A mill's lid is held at any angle by friction in its hinge, and the pin has to set that friction. Starting at the outer face of the front ear and going back, the stack is: ear to 4.8, bronze washer to 5.8, fixed cheek to 9.2, then five disc springs, 20 × 8.2 × 1. The springs must be held at 5.75 in all, where they push with 1,200 N, to press cheek, washer and ear together. Further back come the rear cheek, from 48.8 to 52.2, and the rear ear, from 53.2 to 58. The holes are Ø8 in front and Ø10 behind, 0.1 larger in the ears. The pin goes in from the rear. Fitters must not have to adjust the force. The rear ear must stay free. We build 1,500 a year.

The force must come out right without adjustment, so a length on the pin sets it. The pin is Ø8 in front and steps up to Ø10 at 14.9 from its front end. The springs sit against that step. A screw and washer in an M5 thread go tight on the pin's end, flush with the ear's outer face. The space left for the springs is then 5.75, however hard the screw is turned.

The screw's pull passes through the threaded end, where the section is π/4 × (8² − 5²) = 31 mm², so 1,200 N gives 39 MPa.

The Ø10 part runs through the rear cheek and ear to a Ø14 head. The head stops 1 mm behind the rear ear, so it keeps the pin in without clamping that side.

The pin must also be held while the screw is tightened. At a friction of 0.15, the springs on the step and the ear under the washer resist with about 0.15 × 1,200 N × (4.5 + 5) mm = 1.7 N m. A tight M5 stainless screw takes some 3.5 N m, so a pin with a plain round head would turn with it. The head therefore has a screwdriver slot right across, 2 wide and 1.5 deep, by which the fitter holds the pin against the other 1.8 N m.

It is turned from 304 bar, with 0.04 off both diameters so that it slides in by hand. The head is finished in a second chucking, and its slot is then milled.

CAD program (FreeCAD, mm):

```python
"""Hinge pin. z = 0 is the front ear's outer face, and the pin runs back toward -z."""

import FreeCAD as App
import Part
from FreeCAD import Vector

LEAD_IN = 0.5
PITCH = {2.5: 0.45, 3: 0.5, 4: 0.7, 5: 0.8, 6: 1, 8: 1.25, 12: 1.75}  # metric coarse
PIN_PLAY = 0.04  # off both of the pin's diameters
HINGE_T = 3.42
HINGE_W = 58
HINGE_PIN, HINGE_PIN_L, HINGE_PIN_THREAD = 8, HINGE_W + 1, 11
HINGE_PIN_HEAD = 14
HINGE_HEAD_H = 2.5
HINGE_HEAD_R = 1.5
HINGE_SLOT_W, HINGE_SLOT_DEEP = 2, 1.5  # a screwdriver holds the pin while its screw is tightened
HINGE_SHANK = 10  # the pin steps up behind the front cheek
LEAF_T = 4.76
THRUST_T = 1
DISCS = 5
DISC_T = 1
DISC_CONE = 0.55
DISC_PRESSED = 0.4  # each, which gives 1200 N
DISC_H = DISC_T + DISC_CONE - DISC_PRESSED
HINGE_STEP = LEAF_T + THRUST_T + HINGE_T + DISCS * DISC_H


def rims(shape, d):
    """The circular edges of one diameter, from the lowest up."""
    circles = [e for e in shape.Edges if isinstance(e.Curve, Part.Circle)]
    return sorted(
        [e for e in circles if abs(2 * e.Curve.Radius - d) < 0.01],
        key=lambda e: e.CenterOfMass.z,
    )


def tapped_hole(size, depth):
    """A blind thread; the tap drill runs two pitches further."""
    down = Vector(0, 0, -1)
    thread = Part.makeCylinder(size / 2, depth, Vector(0, 0, 0), down)
    drill = Part.makeCylinder(round(size - PITCH[size], 1) / 2, depth + 2 * PITCH[size], Vector(0, 0, 0), down)
    return thread.fuse(drill)


pin = Part.makeCylinder((HINGE_PIN - PIN_PLAY) / 2, HINGE_PIN_L, Vector(0, 0, -HINGE_PIN_L))
pin = pin.makeChamfer(LEAD_IN, [rims(pin, HINGE_PIN - PIN_PLAY)[-1]])
shank = Part.makeCylinder((HINGE_SHANK - PIN_PLAY) / 2, HINGE_PIN_L - HINGE_STEP, Vector(0, 0, -HINGE_PIN_L))
head = Part.makeCylinder(HINGE_PIN_HEAD / 2, HINGE_HEAD_H, Vector(0, 0, -HINGE_PIN_L - HINGE_HEAD_H))
head = head.makeFillet(HINGE_HEAD_R, [rims(head, HINGE_PIN_HEAD)[0]])
pin = pin.multiFuse([shank, head]).removeSplitter()
pin = pin.cut(tapped_hole(5, HINGE_PIN_THREAD))
slot_from = Vector(-HINGE_SLOT_W / 2, -HINGE_PIN_HEAD, -HINGE_PIN_L - HINGE_HEAD_H - HINGE_SLOT_DEEP)
pin = pin.cut(Part.makeBox(HINGE_SLOT_W, 2 * HINGE_PIN_HEAD, 2 * HINGE_SLOT_DEEP, slot_from))

result = pin
Part.show(result)
```
